This is the left wall of the moving case on a torch slide; 150 a year. Dimensions run back from the case's front end and up from its lower edge.

Two rail blocks carry the wall from inside, centred 93 and 133 mm back and 16 mm up. On each we use the two M3 threads, only 3 mm deep, that lie 5 mm behind its centre and 7.5 mm above and below it. A lid rests on top at 38 mm, with M3 screws 20, 78.5 and 137 mm back. The front plate is held by M3 screws 7 and 23 mm up. The case is 165 mm long. A fixed skirt passes 0.5 mm inside the wall.

The wall takes half of the moving head's weight, 20 N, acting 101 mm ahead of the front end. As the crawler rounds the pipe, that load comes from any direction across the slide. Spatter hits the outside.

The wall is a plain plate, 165 × 38 × 6 mm, milled from 6061-T6 because it needs counterbores in its face and threads in two edges. The inner face stays flat for the blocks and the skirt.

Thickness follows from the edge threads: M3 in the middle of 6 mm leaves 1.5 mm on each side. Sideways load is the worst. At the front block's screws, 20 N × 199 mm gives about 4 N m, and with the two counterbores taken off the 38 mm height the stress stays under 30 MPa.

The blocks' shallow threads set the counterbores. They are 2.8 mm deep, so 3.2 mm of wall remains under the heads, and an M3 × 6 screw enters the block by 2.8 mm without touching bottom. Three threads in the top edge take the lid, two in the front end the front plate. The part is tumbled and anodised.

The part in build123d (millimetres):

```python
"""Left side. x = 0 is the inner face; y = 0 lies 27 mm behind the case's front end, z = 0 lies 12 mm above the lower edge."""

from build123d import *

RAIL_Z = 4
CROSS_BLOCK_YS = (66, 106)
MGN9_HOLES = [(x, y) for x in (-7.5, 7.5) for y in (-5, 5)]
CROSS_BLOCK_SCREWS, CROSS_BLOCK_SINK = [(y + dy, RAIL_Z + dz) for y in CROSS_BLOCK_YS for dz, dy in MGN9_HOLES if dy > 0], 2.8  # four on each side of the case
CASE_IN = 31
CASE_WALL = 6
CASE_BOTTOM = -12
CASE_TOP = 26
CASE_YS = (-27, 138)
CASE_LID_SCREWS = [(s * (CASE_IN + CASE_WALL / 2), y) for s in (-1, 1) for y in (-7, 51.5, 110)]
CASE_FRONT_SCREWS = [(s * (CASE_IN + CASE_WALL / 2), z) for s in (-1, 1) for z in (-5, 11)]
PITCH = {3: 0.5, 4: 0.7, 5: 0.8, 6: 1, 8: 1.25}
CLEARANCE = {3: 3.4, 4: 4.5, 5: 5.5, 6: 6.6}
COUNTERBORE = {3: 6.5, 4: 8, 5: 9.5}
RIGHT = (1, 0, 0)
FRONT = (0, -1, 0)
BACK = (0, 1, 0)
UP = (0, 0, 1)
BELOW = (Align.CENTER, Align.CENTER, Align.MAX)
CUT = Mode.SUBTRACT


def level(z):
    return Plane.XY.offset(z)


def seat(point, way, x_dir=None):
    """A place whose z looks along way."""
    return Plane(point, x_dir=x_dir or (BACK if way[0] else RIGHT), z_dir=way).location


def on(way, points):
    return Locations(*[seat(p, way) for p in points])


def rectangle(plane, us, vs, r=0):
    with BuildSketch(plane) as sketch:
        with Locations((sum(us) / 2, sum(vs) / 2)):
            Rectangle(abs(us[1] - us[0]), abs(vs[1] - vs[0]))
        if r:
            fillet(sketch.vertices(), r)
    return sketch.sketch


def block(xs, ys, zs, mode=Mode.ADD):
    extrude(rectangle(level(zs[0]), xs, ys), zs[1] - zs[0], UP, mode=mode)


def hole(d, depth, lead=0):
    Cylinder(d / 2, depth, align=BELOW, mode=CUT)
    if lead:
        Cone(d / 2, d / 2 + lead, lead, align=BELOW, mode=CUT)


def tapped(d, depth, pitch=None):
    """A blind thread, drilled three pitches deeper."""
    pitch = pitch or PITCH[d]
    hole(d, depth)
    hole(d - pitch, depth + 3 * pitch)


def counterbored(d, depth, sink):
    hole(CLEARANCE[d], depth)
    hole(COUNTERBORE[d], sink)


def case_side(s):
    block(sorted((0, s * CASE_WALL)), CASE_YS, (CASE_BOTTOM, CASE_TOP))
    with on((s, 0, 0), [(s * CASE_WALL, y, z) for y, z in CROSS_BLOCK_SCREWS]):
        counterbored(3, CASE_WALL, CROSS_BLOCK_SINK)
    with on(UP, [(s * CASE_WALL / 2, y, CASE_TOP) for x, y in CASE_LID_SCREWS if x > 0]):
        tapped(3, 7)
    with on(FRONT, [(s * CASE_WALL / 2, CASE_YS[0], z) for x, z in CASE_FRONT_SCREWS if x > 0]):
        tapped(3, 9)


with BuildPart() as plate:
    case_side(-1)

result = plate.part
```
